This upright closes the left side of a bench-top slide stainer and carries one end of both beams on which its gantry runs. Heights are from the floor, depths from the machine's front plane, and insets from the upright's outer face.

- Base: top at 36 mm; M4 screws at depths 50, 300 and 545, inset 15.
- Front beam: underside at 287; M4 at depths 26 and 41, inset 19.
- Rear beam: underside at 264; M4 at depths 514 and 540, inset 14.
- Front panel: back at depth 12; M4 at heights 80 and 240, inset 15.
- Rear wall: face at depth 566; M4 at heights 125, 275 and 420, inset 15.
- Outer cover: three M4 screws, at depth/height 80/227, 180/227 and 480/267.
- Lid's gas spring: M5 screw at 520/345, pushing with 124 N.

The lid's side edge slopes from 309 high in front to 481 at the rear. The gantry puts up to 70 N on one beam end. We need 200 a year.

Every neighbour except the cover and gas spring needs a face square to the upright. One 2 mm DC01 sheet, laser-cut, folded and powder-coated, gives them all without welding. Flanges 24 mm long turn inward at the bottom, front and rear.

The front beam rests on a 28 mm tab. The rear beam falls within the web, so its 26 mm ledge is folded out of a window there. The ledge is 44 mm wide: 70 N at 14 mm gives 980 N mm, and over 44 x 2² / 6 = 29 mm³ that is 33 N/mm², low for this steel.

Clinch nuts sit where screws come from the beams, rear wall and cover, because the sheet is too thin to tap. The base, front panel and gas spring get clearance holes. The top edge follows the lid's slope and stays below it.

CAD program (FreeCAD, mm):

```python
"""Left frame: the upright. The origin lies on the floor, in the machine's front plane, midway between its sides; x runs to the right, y to the rear, z up. The upright's outer face lies at x = -513."""

import math
import FreeCAD as App
import Part
from FreeCAD import Vector

X, Y, Z = Vector(1, 0, 0), Vector(0, 1, 0), Vector(0, 0, 1)
HALF = 525
PANEL = 12
INSET = 3
SILL_Z = 287
SILL_TOP = 308
WALL_Y, SLOPE_TOP = 566, 480
STEEL = 2  # sheet thickness; each bend has an inner radius of one thickness
BASE_Z, LIP = 36, 24  # top of the base, width of screwed flanges
UPPER_X, FRAME_X = HALF - INSET, HALF - PANEL - STEEL  # from the machine's middle: outer face of the cover at its screws, inner face of the upright
ANGLE_T = 6
REAR_BEAM_TOP = 270
FRONT_BEAM_TOP = SILL_Z + ANGLE_T
STRUT_FOOT = (520, 345)
BAY_Y = WALL_Y + STEEL

s = -1


def fix(d, length, way, points):
    """Like screws: each has its head's seat at a point, and its head toward way."""
    return [(d, length, way, Vector(*p)) for p in points]


FLANGE_Z, POST_Y = BASE_Z + STEEL, PANEL + STEEL
SCREWS = {
    "frames": fix(4, 6, Z, [(s * 498, y, FLANGE_Z) for y in (50, 300, 545)]),
    "front beam": fix(4, 10, Z, [(s * 494, y, FRONT_BEAM_TOP) for y in (26, 41)]),
    "rear beam": fix(4, 10, Z, [(s * 499, y, REAR_BEAM_TOP) for y in (514, 540)]),
    "corners": fix(4, 8, Y, [(s * 498, POST_Y, z) for z in (80, 240)]),
    "wall": fix(4, 6, Y, [(s * 498, BAY_Y, z) for z in (125, 275, 420)]),
    "covers": fix(4, 14, X * s, [(s * UPPER_X, y, z) for y, z in ((80, 227), (180, 227), (480, 267))]),
    "struts": fix(5, 8, X * s, [(s * (FRAME_X + STEEL), *STRUT_FOOT)]),
}
CLINCH = {4: 5.4}  # shank
CLEARANCE = {4: 4.5, 5: 5.5}


def flange(corner, along, back, out, long, t=STEEL, r=STEEL):
    """A square bend and its leg. The outer corner runs from corner by along; the sheet lies toward back, the leg stands long toward out."""
    def at(u, v):
        return corner + back * u + out * v

    c = r + t
    outside, inside = c - c * math.sqrt(0.5), c - r * math.sqrt(0.5)
    section = Part.Wire([
        Part.Arc(at(c, 0), at(outside, outside), at(0, c)).toShape(),
        Part.makePolygon([at(0, c), at(0, long), at(t, long), at(t, c)]).Edges[0],
        Part.makeLine(at(0, long), at(t, long)),
        Part.makeLine(at(t, long), at(t, c)),
        Part.Arc(at(t, c), at(inside, inside), at(c, t)).toShape(),
        Part.makeLine(at(c, t), at(c, 0)),
    ])
    return Part.Face(section).extrude(along)


def clear(*keys):
    return [Part.makeCylinder(CLEARANCE[d] / 2, length + 1, at, way * -1) for key in keys for d, length, way, at in SCREWS[key]]


def nut_seats(*keys):
    return [Part.makeCylinder(CLINCH[d] / 2, length, at, way * -1) for key in keys for d, length, way, at in SCREWS[key]]


x, outer, rear = s * FRAME_X, s * (FRAME_X + STEEL), WALL_Y - 2 * STEEL
tab, ledge = SILL_Z - 2 * STEEL, REAR_BEAM_TOP - ANGLE_T

corners = [(POST_Y + STEEL, FLANGE_Z + STEEL), (rear, FLANGE_Z + STEEL), (rear, SLOPE_TOP - 20), (60, SILL_TOP - 4), (60, tab), (POST_Y + STEEL, tab)]
outline = Part.makePolygon([Vector(x, y, z) for y, z in corners + corners[:1]])
sheet = Part.Face(outline).extrude(Vector(outer - x, 0, 0))
slope_foot = Vector((x + outer) / 2, 60, SILL_TOP - 4)
sheet = sheet.makeFillet(5, [e for e in sheet.Edges if e.CenterOfMass.distanceToPoint(slope_foot) < 0.01])
sheet = sheet.cut(Part.makeBox(STEEL, 50, 2 * STEEL + LIP + 4, Vector(outer, 502, ledge - 2 * STEEL)))

frame = sheet.multiFuse([
    flange(Vector(outer, 40, BASE_Z), Y * 515, Z, X * -s, LIP),
    flange(Vector(outer, PANEL, 50), Z * 215, Y, X * -s, LIP),
    flange(Vector(outer, WALL_Y, 50), Z * 400, Y * -1, X * -s, LIP),
    flange(Vector(outer, 18, SILL_Z), Y * 32, Z * -1, X * -s, LIP + 4),  # carries the front beam
    flange(Vector(outer, 505, ledge), Y * 44, Z * -1, X * -s, LIP + 2),  # carries the rear beam
]).removeSplitter()
frame = frame.cut(clear("frames", "corners", "struts") + nut_seats("front beam", "rear beam", "wall", "covers"))

result = frame.removeSplitter()
Part.show(result)
```
